The electronics housing of a robotic mower must keep out strong water jets (IP66) through frost and summer sun, and still close tight after a repair. Its lid comes down flat on the tub's rim, pulled by 14 screws no more than 120 mm apart. In the rim runs a groove 4.6 mm wide and 2.6 mm deep, whose centre line is a rectangle of 464 x 254 mm with 51 mm corners. This part fills the joint, 150,000 a year.

Silicone stays springy in frost and in a hot dark housing, and it recovers when the lid is opened again. I make the seal endless, pressed in its final shape. Cord cut to length would be cheaper to tool, but its glued joint would be the likeliest leak in 1.35 m of seal.

The section is a plain round of 3.5 mm. In a groove 2.6 mm deep the lid squeezes it by 0.9 mm, about a quarter. A round cord starts with a narrow line of contact, so the lid closes with little force between screws 120 mm apart.

Rubber doesn't compress, it only moves aside. The cord's 9.6 mm² fills 80% of the groove's 12 mm², which leaves room for that. The mould parts so that its flash lies beside the two bands that seal, at top and bottom.

The model, in FreeCAD:

```python
"""Lid seal."""

import FreeCAD as App
import Part
from FreeCAD import Vector

TUB_X = 99
TUB_L = 462
TUB_W = 252
TUB_CORNER = 50
SEAL_OFFSET = 1
SEAL_CORD = 3.5


def rounded(length, width, radius):
    x, y = length / 2, width / 2
    cx, cy = x - radius, y - radius
    up = Vector(0, 0, 1)
    return Part.Wire([
        Part.makeLine(Vector(-cx, -y, 0), Vector(cx, -y, 0)),
        Part.makeCircle(radius, Vector(cx, -cy, 0), up, 270, 360),
        Part.makeLine(Vector(x, -cy, 0), Vector(x, cy, 0)),
        Part.makeCircle(radius, Vector(cx, cy, 0), up, 0, 90),
        Part.makeLine(Vector(cx, y, 0), Vector(-cx, y, 0)),
        Part.makeCircle(radius, Vector(-cx, cy, 0), up, 90, 180),
        Part.makeLine(Vector(-x, cy, 0), Vector(-x, -cy, 0)),
        Part.makeCircle(radius, Vector(-cx, -cy, 0), up, 180, 270),
    ])


def tub_plan(more):
    """The tub's outline at its rim, that much larger all round."""
    plan = rounded(TUB_L + 2 * more, TUB_W + 2 * more, TUB_CORNER + more)
    return plan.translated(Vector(TUB_X, 0, 0))


path = tub_plan(SEAL_OFFSET)
start = path.Edges[0]
cord = Part.Wire(Part.makeCircle(
    SEAL_CORD / 2,
    start.valueAt(start.FirstParameter),
    start.tangentAt(start.FirstParameter),
))
seal = path.makePipeShell([cord], True, False)

result = seal
Part.show(result)
```
